- Holds the removable wing of an outdoor figure on its swinging arm. Needed: 40 a year.
- Datum: the open mouth, which must lie outside the body's skin.
- The wing's spar is a 20 mm round tube that enters 104 mm. A 5 mm pin crosses it 31.5 mm inside the mouth and stands out 2 mm on each side, in the plane of the wing. The pin must set both depth and roll.
- A bought collar, bore 25 mm and 12 mm wide, sits with its middle 7 mm behind the mouth and can squeeze what it surrounds.
- A flat steel arm supports the part from 116 mm behind the mouth to 194 mm.
- A gust puts 135 N square to the wing, 836 mm beyond the mouth.
- The wing is fitted and removed on site, from outside, in rain.

The collar fixes the outside at 25 mm and the spar asks for a running fit, so I take S355 tube and drill it to 20.2 mm. Drilling follows welding to the arm, so that weld distortion doesn't spoil the fit.

The tube is 194 mm long, enough to lie on the whole arm. At the arm's edge the gust gives 135 N × 0.952 m = 129 N m. The section modulus there is 0.88 cm³, so the stress is 146 MPa against 355.

A slit 5.2 mm wide and 34 mm deep crosses the mouth. It does two jobs: the spar's pin stands on its floor, which fixes depth and roll, and the collar can close the mouth on the spar. The slit lies in the plane of the wing, at the sides that wind bending stresses least. A 0.5 mm chamfer leads the spar in.

The model, in FreeCAD:

```python
"""Wing socket. z points out along the spar; the open mouth lies at z = 44, and y lies in the plane of the wing."""

import FreeCAD as App
import Part
from FreeCAD import Vector

Z = Vector(0, 0, 1)
LEAD_IN = 0.5  # chamfer at the mouth of a seat
WING_SOCKET_D, WING_SOCKET_BORE, WING_SOCKET = 25, 20.2, (-150, 44)  # tube 25 x 2.5, drilled out; along the spar, to outside the skin
SOCKET_SLIT = (5.2, 34)


def round_tube(d, wall, start, end):
    """Along z."""
    outer = Part.makeCylinder(d / 2, end - start, Z * start)
    inner = Part.makeCylinder(d / 2 - wall, end - start, Z * start)
    return outer.cut(inner)


def lead_in(piece, at, way, d):
    """Chamfers the mouth of a hole in the piece."""
    return piece.cut(Part.makeCone(d / 2 + LEAD_IN, d / 2, LEAD_IN, at, way))


socket = round_tube(WING_SOCKET_D, (WING_SOCKET_D - WING_SOCKET_BORE) / 2, *WING_SOCKET)
slit = Part.makeBox(
    SOCKET_SLIT[0], 2 * WING_SOCKET_D, SOCKET_SLIT[1],
    Vector(-SOCKET_SLIT[0] / 2, -WING_SOCKET_D, WING_SOCKET[1] - SOCKET_SLIT[1]),
)
socket = socket.cut(slit)
socket = lead_in(socket, Z * WING_SOCKET[1], Z * -1, WING_SOCKET_BORE)

result = socket.removeSplitter()
Part.show(result)
```
